Electrons that run back into a 320 kV accelerating column make X-rays. A ring round the beam at −4 kV, at the column's earthed end, is to turn them back. Distances along the beam are from the flange's face.

- The ring's seat is a 110 mm bore in an earthed aluminium flange, from 4.5 to 42 mm. It ends at a shoulder with a 100 mm bore.
- The surface that faces the beam must conduct and be at −4 kV, insulated from the flange.
- The supply arrives by a sprung 3 mm pin from above, through a 9 mm hole in the flange, 32 mm from the face. Its tip ends 43 mm from the beam's axis.
- The beam needs at least 80 mm of free bore.
- High vacuum; nothing that gives off gas.
- One for each of 12 machines a year.

The ring has to be an electrode inside and an insulator outside. One alumina ring does both: its bore is metallised and its outside stays bare, so no separate electrode has to be held and centred. It is pressed isostatically, fired and ground to size.

The outside is 109.8 mm, which leaves 0.1 mm all round for bonding into the seat. The bore is 84 mm, so the beam keeps its room and the wall is 12.9 mm thick. Through it the field is 4/12.9 = 0.31 kV/mm. Over the surface it is 8 mm from the bore's edge to the shoulder, but only 2.5 mm from the contact hole to the flange; those 1.6 kV/mm are to be tested.

The ring fills the seat's 37.5 mm, because a short ring acts weakly on the axis. By tanh(1.32 × 18.75/42) = 0.53, about 2 kV should remain there; this is to be tested.

A 4 mm hole in the wall, metallised as well, takes the pin. It stops 44 mm from the beam's axis, on a floor that pushes the tip back by 1 mm. A plain through hole leaves the 3 mm pin 0.5 mm of room all round, and its spring nothing to press the tip against: the ring may get no voltage, and then it turns no electrons back. On its floor the pin ends 2 mm short of the bore, out of the beam's way.

Two 1.2 mm holes, metallised like the floor, go on through the last 2 mm to the bore. They carry the voltage, and let out the air from the flange's 9 mm hole. The tip would close a single 2 mm hole in the middle, and that air would seep into the vacuum. The two stand 2.6 mm apart and so reach 1.3 + 0.6 = 1.9 mm from the middle, where the tip covers 1.5 mm. If the pin stands to one side, it frees the other hole further.

The part in FreeCAD (millimetres):

```python
"""Electron trap. z runs along the beam from the flange's face, and y points up."""

import FreeCAD as App
import Part
from FreeCAD import Vector

ISO_RECESS = 4.5
TRAP = (110, 84, 37.5)
TRAP_PIN_Z = 32
TRAP_FLOOR = 44  # from the beam's axis; the sprung pin would reach to 43
FLOOR_HOLES = (1.2, 2.6)  # diameter, and how far apart: the pin's tip can't close both
BACK = Vector(0, 1, 0)


def make_electron_trap():
    """Metallised in its bore, its contact hole and the two holes in that hole's floor. At -4 kV it keeps electrons from running back up the column and making X-rays."""
    base = Vector(0, 0, ISO_RECESS)
    body = Part.makeCylinder((TRAP[0] - 0.2) / 2, TRAP[2], base)
    bore = Part.makeCylinder(TRAP[1] / 2, TRAP[2], base)
    contact_hole = Part.makeCylinder(4 / 2, TRAP[0] / 2 - TRAP_FLOOR, Vector(0, TRAP_FLOOR, TRAP_PIN_Z), BACK)
    diameter, apart = FLOOR_HOLES
    first, second = [Part.makeCylinder(diameter / 2, TRAP[0] / 2, Vector(0, 0, TRAP_PIN_Z + side * apart / 2), BACK) for side in (-1, 1)]
    return body.cut(bore).cut(contact_hole).cut(first).cut(second)


result = make_electron_trap()
Part.show(result)
```
